- Carries the tool of a small rotary module on the end of its pinion.
- Datum: tool face z = 0, pinion axis.
- Pinion: hexagon 12.02 mm across flats, from z = 4.2 to 10.7. A hollow screw in its end, head 14.8 mm across and 3.9 mm thick, pulls the flange on and must not stand past the tool face.
- Bearing: inner ring 15 to 17.9 mm, face at z = 10.5, to be clamped. A fixed plate with a 20 mm hole fills z = 8 to 10.5.
- Tool: four M4 screws on a 23 mm circle, two of them with 6 mm centring rings 1.5 mm deep.
- A 4 mm pin at z = 4.5 must reach 18.5 mm from the axis to trip a switch.
- Apart from the pin, stay within 15.7 mm of the axis, to leave nearby screws free.
- Loads: 5.5 N m; 300 N along the axis.
- 500 a year.

Torque goes through a broached hexagon with no play, so the tool does not rattle at each reversal. The part is turned from 42CrMo4 and nickel plated.

A 17.5 mm boss passes the fixed plate's hole and presses on the bearing's inner ring, but stays clear of the outer one. The disc is 7.5 mm thick, which leaves 0.5 mm to the plate.

A recess 15 mm wide and 4 mm deep hides the screw's head. The pinion ends 0.2 mm above its floor, so the screw clamps the flange against the bearing and not against the pinion's end.

At 31 mm across, the disc leaves 1 mm outside the 6 mm centring seats and clears the nearby screws by its 15.5 mm radius. The M4 threads go right through, but screws must not jack the tight flange off against the fixed plate: the force would pass through the bearing's balls. At 0.02 mm tight the hexagon presses with roughly 65 N/mm² on 200 mm², which at a friction of 0.15 holds some 2 kN, and a bearing of this size is rated for about 1 kN at rest. With the hollow screw out, a puller held by the M4 threads pushes on the pinion's end through an 11 mm pad and spares the bearing.

The switch pin presses into a reamed hole 5 mm deep, so an 8 mm pin stands out 3 mm.

The part in CadQuery (millimetres):

```python
"""Output flange. The tool face lies at z = 0."""

import math
import cadquery as cq

DRILL_POINT = 140
EDGE = 0.3  # broken edges and lead-ins
STAND = 10.5  # tool face to housing
MAIN_SHOULDER = 17.5
FLANGE_D, FLANGE_T = 31, 7.5
FLANGE_RECESS, FLANGE_RECESS_DEPTH = 15, 4
DRIVE_HEX = 12
HEX_MOUTH = 14.2
TOOL_CIRCLE, TOOL_TURN, TOOL_THREAD = 23, 45, 4
TOOL_SEAT, TOOL_SEAT_DEPTH = 6, 1.5
CAM_D = 4
CAM_DEPTH = 5
CAM_PRESS = 0.01
CAM_Z = 4.5
REAM_STOCK, REAM_ROOM = 0.2, 0.6


def point_length(d):
    return d / 2 / math.tan(math.radians(DRILL_POINT / 2))


def ream(d, depth):
    """A reamed hole along +x from the origin, with its drill point and a 45 degree lead-in."""
    drill_d, drill_depth = round(d - REAM_STOCK, 1), depth + REAM_ROOM
    return (
        cq.Workplane("XZ")
        .polyline([
            (0, 0),
            (0, d / 2 + EDGE),
            (EDGE, d / 2),
            (depth, d / 2),
            (depth, drill_d / 2),
            (drill_depth, drill_d / 2),
            (drill_depth + point_length(drill_d), 0),
        ])
        .close()
        .revolve(360, (0, 0, 0), (1, 0, 0))
    )


flange = (
    cq.Workplane("XY")
    .circle(FLANGE_D / 2)
    .extrude(FLANGE_T)
    .edges("%CIRCLE")
    .chamfer(EDGE)
    .faces(">Z")
    .workplane(origin=(0, 0, 0))
    .circle(MAIN_SHOULDER / 2)
    .extrude(STAND - FLANGE_T)
)

hexagon = cq.Workplane("XY").polygon(6, DRIVE_HEX / math.cos(math.radians(30))).extrude(STAND)
mouth = cq.Solid.makeCone(
    DRIVE_HEX / 2 - EDGE, HEX_MOUTH / 2, 2 * EDGE, pnt=cq.Vector(0, 0, STAND - 2 * EDGE)
)
flange = flange.cut(hexagon).cut(cq.Workplane(obj=mouth))

flange = (
    flange.faces("<Z")
    .workplane(origin=(0, 0, 0))
    .hole(FLANGE_RECESS, FLANGE_RECESS_DEPTH)
    .faces("<Z")
    .edges(cq.selectors.RadiusNthSelector(0))
    .chamfer(EDGE)
)

tool_holes = (
    cq.Workplane("XY")
    .polarArray(TOOL_CIRCLE / 2, TOOL_TURN, 360, 4)
    .circle(TOOL_THREAD / 2)
    .extrude(FLANGE_T)
)
tool_seats = (
    cq.Workplane("XY")
    .polarArray(TOOL_CIRCLE / 2, -TOOL_TURN, 360, 2)
    .circle(TOOL_SEAT / 2)
    .extrude(TOOL_SEAT_DEPTH)
)
flange = flange.cut(tool_holes).cut(tool_seats)

flange = flange.cut(ream(CAM_D - CAM_PRESS, CAM_DEPTH).translate((-FLANGE_D / 2, 0, CAM_Z)))

result = flange
```
